Please design the base that joins four castors to the column of a 137 kg laboratory cart. Take the column's axis as the datum, with y to the back. The castors swivel at x = ±186, y = -173 and +199. Each has four M10 bolts, 56.6 from its swivel along x and y, and its wheel trails 36. On top stands the column's foot: 100 across, with a 50 pilot reaching 5 down and six M8 screws on a 70 circle, the first on +x. They come up from below through a 220 disc of ballast. Two 4 mm dowels in the ballast stand 5 proud at (0, ±35). The cart's earth wire ends in a lug on top of the base, under the head of the castor bolt at (-186, 142), and the column is earthed through its foot's bare seat. On an uneven floor, two opposite castors may carry everything. People stand close, so stay inside a 600 square and leave out what you don't need between the castors. Ten a year.

The weight does no harm this low, so I use 15 mm mild steel plate, laser-cut, with the bolt, screw and dowel holes drilled, then powder coated. The seat under the column's foot, 100 across, and a 20 mm spot under the earth lug are masked and stay bare, since they carry the earth. Four arms run out to the castors and leave room for feet between them. Each is 110 wide: the bolts sit 40 either side of its middle, with 15 to the edge.

With the cart on two castors, each takes 672 N, up to 258 mm from the foot's edge when the wheel trails outward. That gives 672 x 258 / 4,125 = 42 MPa in a 110 x 15 section, and a deflection of about 0.5 mm. An 8 mm plate would hold too, but would give about 3 mm, and the tall column would magnify that. Large radii, 125 at the sides and 100 at front and back, blend the arms together. The pilot hole is 50.6 and the dowel holes 4.5, so the parts drop together.

The part in CadQuery (millimetres):

```python
"""Base plate."""

import math
import cadquery as cq

BASE_T = 15
CASTOR_APART = 372  # square of swivels
BASE_Y = 13  # its middle lies behind the column, under the centre of mass, so that the cart stands alike to all four sides
CASTOR_HOLES, CASTOR_TURN = 80, 45  # square of M10 bolts, turned with the arm
ARM_W, ARM_OVER, ARM_ROUND = 110, 68, 24
WAIST_R, BAY_R = 125, 100  # between the arms: at the sides, and at front and back
BALLAST_PIN_HOLE = 4.5  # in the base, under the column's foot
FOOT_PILOT_D = 50
FOOT_SCREWS = 6
FOOT_PCD = 70
CLEARANCE = {3: 3.4, 4: 4.5, 5: 5.5, 6: 6.6, 8: 9, 10: 11}


def ring(diameter, count, first=0):
    """Points evenly spaced on a pitch circle."""
    turns = [math.radians(first + 360 * k / count) for k in range(count)]
    return [(diameter / 2 * math.cos(t), diameter / 2 * math.sin(t)) for t in turns]


def row(count, pitch):
    """Offsets evenly spaced about zero."""
    return [(k - (count - 1) / 2) * pitch for k in range(count)]


CASTOR_SPOTS = [(x, BASE_Y + y) for y in row(2, CASTOR_APART) for x in row(2, CASTOR_APART)]
CASTOR_BOLTS = [(x + u, y + v) for x, y in CASTOR_SPOTS for u, v in ring(CASTOR_HOLES * math.sqrt(2), 4, CASTOR_TURN - 45)]
BALLAST_PINS = ring(FOOT_PCD, 2, 90)

# four arms that run in to the middle
reach = CASTOR_APART / math.sqrt(2) + ARM_OVER
arms = cq.Workplane("XY").box(2 * reach, ARM_W, BASE_T, centered=(True, True, False))
base = (
    arms.rotate((0, 0, 0), (0, 0, 1), 45)
    .union(arms.rotate((0, 0, 0), (0, 0, 1), -45))
    .translate((0, BASE_Y, 0))
)

base = base.edges("|Z").filter(lambda e: abs(e.Center().y - BASE_Y) < 1).fillet(WAIST_R)
base = base.edges("|Z").filter(lambda e: abs(e.Center().x) < 1).fillet(BAY_R)
base = (
    base.edges("|Z")
    .filter(lambda e: math.hypot(e.Center().x, e.Center().y - BASE_Y) > reach - 1)
    .fillet(ARM_ROUND)
)

result = (
    base.faces(">Z")
    .workplane(origin=(0, 0, BASE_T))
    .hole(FOOT_PILOT_D + 0.6)
    .pushPoints(CASTOR_BOLTS)
    .hole(CLEARANCE[10])
    .pushPoints(ring(FOOT_PCD, FOOT_SCREWS))
    .hole(CLEARANCE[8])
    .pushPoints(BALLAST_PINS)
    .hole(BALLAST_PIN_HOLE)
)
```
